This gear is the second of four compound gears in a micro servo. It spins on a fixed steel pin, 1.5 mm in diameter, and rests on a land at z 0. Another gear on the same pin rests on it at z 2.4.

It is driven by 12 teeth of module 0.2, 25°, shift 0.35, tip 2.92 mm, at 5.8 mm centres and z 0 to 1.0, and must turn 46:12 slower. It drives a 28-tooth wheel of module 0.35, 25°, tip 10.5 mm, at 6.6 mm centres and z 1.0 to 2.2, which turns 28:9 slower again. Fixed parts of the case come within 4.98 mm of the axis.

At stall it carries 15 mN m; free, it runs at about 2,930 rpm. The train is greased and works in damp air at -10 to 50 °C. Quantity: 200,000 a year.

With 46 teeth the wheel is 9.56 mm over its tips, which leaves 0.2 mm to the case. It lies at the bottom and is 0.8 mm thick, so it stays 0.2 mm below the wheel that this gear drives.

The 9-tooth pinion runs from there to z 2.4. That covers the driven wheel's 1.2 mm face with 0.2 mm to spare on each side, and makes the seat for the next gear.

At stall the pinion's teeth carry 15 / 1.6 = 9 N. Over 1.2 mm at module 0.35 that is 22 MPa, or about 42 MPa with the form factor. Acetal has about 65 MPa, and about 48 at 50 °C. With the gears at their true centres that is enough, though a stall in the heat has little to spare. I do without a filled plastic, and acetal slides well on the pin. The pinion is shifted outward by 0.4 of the module, because nine plain teeth would be thin at the root.

Wheel and pinion are one moulding with a 1.53 mm bore. The gate's scar lies in a 0.3 mm well in the underside.

The model, in CadQuery:

```python
"""Second gear."""

import math
import cadquery as cq

LEAD_IN = 0.3


class Mesh:
    def __init__(self, module, pinion, wheel, pressure_angle, shift, centres, pinion_tip, wheel_tip, face, backlash):
        self.module, self.pinion, self.wheel = module, pinion, wheel
        self.pressure_angle, self.shift, self.centres = pressure_angle, shift, centres
        self.pinion_tip, self.wheel_tip = pinion_tip, wheel_tip
        self.face, self.backlash = face, backlash


MESHES = [
    Mesh(0.2, 10, 24, 20, 0.45, 3.4, 2.56, 5.08, 1.1, 0.03),
    Mesh(0.2, 12, 46, 25, 0.35, 5.8, 2.92, 9.56, 0.8, 0.03),
    Mesh(0.35, 9, 28, 25, 0.4, 6.6, 4.06, 10.5, 1.2, 0.03),
    Mesh(0.35, 9, 28, 25, 0.4, 6.6, 4.06, 10.5, 1.9, 0.02),
    Mesh(0.4, 9, 23, 25, 0.4, 6.6, 4.62, 10.2, 3.8, 0.02),
]
TIP_CLEARANCE, ROOT_ROUND = 0.2, 0.25  # in modules
WHEEL_GAP, TOOTH_CHAMFER = 0.2, 0.15
GEAR_H = {k: MESHES[k - 1].face + WHEEL_GAP + MESHES[k].face + (WHEEL_GAP if k in (2, 3) else 0) for k in (1, 2, 3, 4)}
BORE_PLAY = 0.03
MIDDLE_PIN_D = 1.5
GATES, GATE_RIM, GEAR_WELL_DEPTH = {1: (1.3, 0.6), 2: (1.8, 0.6), 3: (-2.6, 0.7), 4: (-3, 0.9)}, 0.2, 0.3  # each gear's gate: its place on X and its diameter


def polar(radius, angle):
    return (radius * math.cos(angle), radius * math.sin(angle))


def involute(angle):
    return math.tan(angle) - angle


def involute_teeth(mesh, count, shift, tip_d, mate_tip_d):
    """A spur gear's outline, with a tooth on +X."""
    module, alpha = mesh.module, math.radians(mesh.pressure_angle)
    base, root, tip = module * count / 2 * math.cos(alpha), mesh.centres - mate_tip_d / 2 - TIP_CLEARANCE * module, tip_d / 2
    at_base = (math.pi / 2 + 2 * shift * math.tan(alpha) - mesh.backlash / module / 2) / count + involute(alpha)

    def half(radius):
        return at_base - involute(math.acos(min(base / radius, 1)))

    foot = root + ROOT_ROUND * module
    radii = [foot + (tip - foot) * k / 4 for k in range(5)]
    step = 2 * math.pi / count
    outline = cq.Workplane("XY").moveTo(*polar(foot, -half(foot)))
    for k in range(count):
        turn = k * step
        outline = (
            outline
            .spline([polar(r, turn - half(r)) for r in radii[1:]], includeCurrent=True)
            .threePointArc(polar(tip, turn), polar(tip, turn + half(tip)))
            .spline([polar(r, turn + half(r)) for r in radii[-2::-1]], includeCurrent=True)
            .threePointArc(polar(root, turn + step / 2), polar(foot, turn + step - half(foot)))
        )
    return outline.close()


def pinion_teeth(mesh):
    return involute_teeth(mesh, mesh.pinion, mesh.shift, mesh.pinion_tip, mesh.wheel_tip)


def wheel_teeth(mesh):
    alpha, teeth = math.radians(mesh.pressure_angle), mesh.pinion + mesh.wheel
    working = math.acos(mesh.module * teeth / 2 * math.cos(alpha) / mesh.centres)
    shifts = (involute(working) - involute(alpha)) * teeth / (2 * math.tan(alpha))
    return involute_teeth(mesh, mesh.wheel, shifts - mesh.shift, mesh.wheel_tip, mesh.pinion_tip)


def mouth(d, size=LEAD_IN):
    """The cone that cuts a lead-in at a hole's mouth, which lies on z = 0 and opens down."""
    return cq.Workplane(obj=cq.Solid.makeCone(d / 2 + size, d / 2, size))


def edge_break(d, size):
    """The ring that chamfers the ends of teeth with tips of diameter d, which lie on z = 0 and face up."""
    return (
        cq.Workplane("XZ")
        .polyline([(d / 2 - size, 0), (d / 2 + size, -2 * size), (d / 2 + size, 0)])
        .close()
        .revolve(360, (0, 0, 0), (0, 1, 0))
    )


number = 2
shaft_d = MIDDLE_PIN_D

face, height = MESHES[number - 1].face, GEAR_H[number]
wheel = wheel_teeth(MESHES[number - 1]).extrude(face)
pinion = pinion_teeth(MESHES[number]).extrude(height - face).translate((0, 0, face))
bore = cq.Workplane("XY").circle((shaft_d + BORE_PLAY) / 2).extrude(height)

# Well in the wheel's free face, which keeps the gate's scar clear of what passes
gate_x, gate_d = GATES[number]
well = cq.Workplane("XY").center(gate_x, 0).circle(gate_d / 2 + GATE_RIM).extrude(GEAR_WELL_DEPTH)

result = (
    wheel.union(pinion)
    .cut(edge_break(MESHES[number].pinion_tip, TOOTH_CHAMFER).translate((0, 0, height)))
    .cut(bore)
    .cut(mouth(shaft_d + BORE_PLAY))
    .cut(well)
)
```
